A circuit breaker shows through a small window whether its contact is open: green for open, red for closed. The contact's carrier has a red vane; this part adds the green. Radii are from the carrier's pivot, depths from the pole's middle plane.
- Window: 1.8 mm high, at depths 2.25 to 5.55 mm, 13 mm in front of the pivot. Its centre is 2.3 mm below the pivot.
- Carrier stud: 2 mm in diameter, at radius 9.1 and depths 5 to 6.9 mm. When open it points 11° below straight ahead; closing lifts it by 24 to 28.6°.
- Red vane: reaches radius 11.5 at depths 2.8 to 5 mm. Above it, up to depth 1.9, the carrier reaches 12.35.
- Case: front wall at radius 12.7 or more, side wall at depth 7.1 mm.
- Green must fill the window when open and be out of sight when closed.
- It must not turn on its stud or work loose in 10,000 fast openings, beside warm copper.
- 2,000,000 a year.

Green has to pass in front of the red vane, so this is a thin curved screen on a foot. The screen is 0.8 thick, from radius 11.55 to 12.35, and slips between the red vane and the front wall.

It spans 24 degrees. With the contact open it covers the window with 1.6 to spare above and below. After the shortest closing turn, 24 degrees, its lower edge stands 1.6 above the window, and the red vane shows instead. Across the pole it runs from depth 2 to 6.9, past both ends of the window.

The foot is 1.9 thick, with a 4 mm hub. Its hole is 1.98 on the 2 mm stud, a light press, and the side wall 0.2 away keeps it from coming off. The screen lies 0.05 from the red vane, whose curve stops it turning on the stud.

It is injection moulded in green glass-filled PBT, which hardly swells in damp air and so keeps the press fit.

The model, in CadQuery:

```python
"""Flag. The origin is on the carrier's pivot, in the pole's middle plane. X points to the carrier's stud; depths run toward -Z."""

import math

import cadquery as cq

RUN = 0.2
TIGHT = 0.02
FLOOR = 7.1  # inner face of the side walls
OUTER = 5
POST_R = 9.1
CARRIER_R = 11.5
RIM_R = 12.35
FLAG_STUD = 2
FLAG_HUB = 2


def level(z):
    return cq.Workplane("XY", origin=(0, 0, z))


def polar(radius, angle):
    a = math.radians(angle)
    return radius * math.cos(a), radius * math.sin(a)


def sector(z, inner, outer, start, end):
    middle = (start + end) / 2
    return (
        level(z)
        .moveTo(*polar(inner, start))
        .lineTo(*polar(outer, start))
        .threePointArc(polar(outer, middle), polar(outer, end))
        .lineTo(*polar(inner, end))
        .threePointArc(polar(inner, middle), polar(inner, start))
        .close()
    )


drop = OUTER + RUN - FLOOR

rim = sector(-OUTER, CARRIER_R + 0.05, RIM_R, -12, 12).extrude(3)
arm = sector(-OUTER, POST_R + 0.8, RIM_R, -12, 12).extrude(drop)
hub = level(-OUTER).center(POST_R, 0).circle(FLAG_HUB).extrude(drop)
bore = level(-OUTER).center(POST_R, 0).circle((FLAG_STUD - TIGHT) / 2).extrude(drop)

flag = arm.union(hub).cut(bore).union(rim)

result = flag
```
